Each suction cup of a glazing robot sits on a sprung stem, so that four cups can meet an uneven pane. This part guides one stem.

- Stem: 21.9 mm body toward the pane, 16 mm tail behind. It slides 12 mm and may turn. Its length, collar and tail nut can follow the guide.
- A coil spring, 21 mm outside and 40 mm long with the stem right out, lies round the tail and pushes the stem's shoulder toward the pane. The guide must support its back end.
- The guide is joined along its side to a 45 mm square steel tube, at right angles to it.
- The pane's face is 156 mm ahead of that tube's axis.
- Side load at the pane: 860 N, a quarter of 350 kg.
- Dust and rain, occasional oil.
- 600 a year.

The side load acts well ahead of the guide and tries to cock the stem, so length matters most. I make the guide 90 mm long, centred on the square tube. With the stem held at both ends of the guide, the front edge carries about 1.9 kN. At half the length that would be 3.4 kN.

It is a sleeve of S355 bright bar, 30 mm outside, drilled undersize, welded to the tube, then bored to size and zinc plated. Welding can pull the thin sleeve out of true by more than the stem's play, so the bore is finished after it. The bar's drawn surface needs no turning along its length.

The bore has two diameters. The front 70 mm is 22 mm wide and guides the body with 0.1 mm of play; the spring fits inside it too. The last 20 mm narrows to 16.1 and guides the tail with the same play, and the step between them is the spring's seat. So the stem is held at two places far apart. A looser narrow end would hardly hold it. The spring leaves the body only 30 mm of the front bore, and the body's play there lets the tail swing 0.25 mm at the back, which is all the room that a bore of 16.5 gives. The body would then take nearly the whole load, and the front edge would carry about 4 kN instead of 1.9. Both diameters are bored in one setting, so that they stand in line. The end face behind gives the tail nut a flat stop.

CAD program (CadQuery, mm):

```python
"""Stem guide. The spring lies on the step in its bore.
Z runs toward the pane from the guide's back end; the square tube's axis passes at z = 45."""

import cadquery as cq

GUIDE_OD, GUIDE_LONG, STEM_D, TAIL_D, GUIDE_STEP = 30, 90, 22, 16, 20

r, bore, tail = GUIDE_OD / 2, STEM_D / 2, TAIL_D / 2 + 0.05   # the tail has 0.1 of play, like the body

# A half section (radius, z) to revolve about Z.
result = (
    cq.Workplane("XZ")
    .polyline([
        (tail, 0), (r - 1, 0), (r, 1), (r, GUIDE_LONG - 1), (r - 1, GUIDE_LONG),
        (bore + 0.5, GUIDE_LONG), (bore, GUIDE_LONG - 0.5), (bore, GUIDE_STEP), (tail, GUIDE_STEP),
    ])
    .close()
    .revolve(360, (0, 0, 0), (0, 1, 0))
)
```
